A low mobile robot has a floor plate and, above it, a folded steel shell. This cross wall ties the two together beside the drive bay. Heights are from the ground, y from the centreline.

- Floor plate: top at 36.8 mm.
- Shell: underside at 241.6, inner side faces at y = ±273.6, inside bend radius 5; its sides end at 55.
- A rubber safety edge runs along the floor plate's sides, with its inner face at y = ±265 and its top at 54. Don't touch it.
- The sprung drives push the shell up at y = ±170. With peak traction added, this wall's share is up to 600 N a side.
- Cable looms pass fore and aft at the middle and near both sides, between 100 and 215 high. They need edging strip, which bends to a radius of 10 or more.
- Dry interior, welded and coated with the chassis.
- 200 a year.

The wall has to join floor and shell, let cables through and miss the rubber edge. A flat plate does all three, so it is laser cut from 3.42 mm S235 with no folds and welded in.

The foot is 260 mm to each side, 5 mm inside the rubber edge. At 58 mm, 4 mm above that edge, the plate steps out to the shell's sides at 273.6. The upper corners are cut off by 8 mm to pass the shell's bend.

Three windows, from 95 to 222 mm high, take the looms. Their 12 mm corners suit the edging strip. Between them stand webs 16 mm wide. The drives push up above the side windows, where a strip 19.6 mm deep spans 137 mm: 600 N gives it at most 20.4 N m, or 93 MPa, less than half of S235's yield. A strip 58 mm deep stays below them along the floor.

CAD program (CadQuery, mm):

```python
"""Bulkhead."""

import cadquery as cq

WALL = 3  # of the plastic hood that covers the steel shell
SKIRT_Z = 55  # lower edge of that hood and of the shell's sides
HOOD_TOP = 248
FLOOR_Z = 32
FLOOR_T = 4.76
FLOOR_TOP = FLOOR_Z + FLOOR_T
SHELL_T = 3.42
SHELL_HALF = 277
SHELL_TOP = HOOD_TOP - WALL
SHELL_UNDER, SHELL_INSIDE = SHELL_TOP - SHELL_T, SHELL_HALF - SHELL_T
BULKHEAD_FOOT = 260
WINDOW_R = 12
BULKHEAD_WINDOWS, BULKHEAD_WINDOW_Z = [(-245, -108), (-92, 92), (108, 245)], (95, 222)


def window(us, vs, r):
    return (
        cq.Workplane("YZ")
        .center(sum(us) / 2, sum(vs) / 2)
        .rect(abs(us[1] - us[0]), abs(vs[1] - vs[0]))
        .extrude(SHELL_T)
        .edges("|X")
        .fillet(r)
    )


side, low = SHELL_INSIDE, BULKHEAD_FOOT
half = [(low, FLOOR_TOP), (low, SKIRT_Z + 3), (side, SKIRT_Z + 3), (side, SHELL_UNDER - 8), (side - 8, SHELL_UNDER)]
bulkhead = (
    cq.Workplane("YZ")
    .polyline([*half, *[(-y, z) for y, z in reversed(half)]])
    .close()
    .extrude(SHELL_T)
)
for ys in BULKHEAD_WINDOWS:
    bulkhead = bulkhead.cut(window(ys, BULKHEAD_WINDOW_Z, WINDOW_R))

result = bulkhead
```
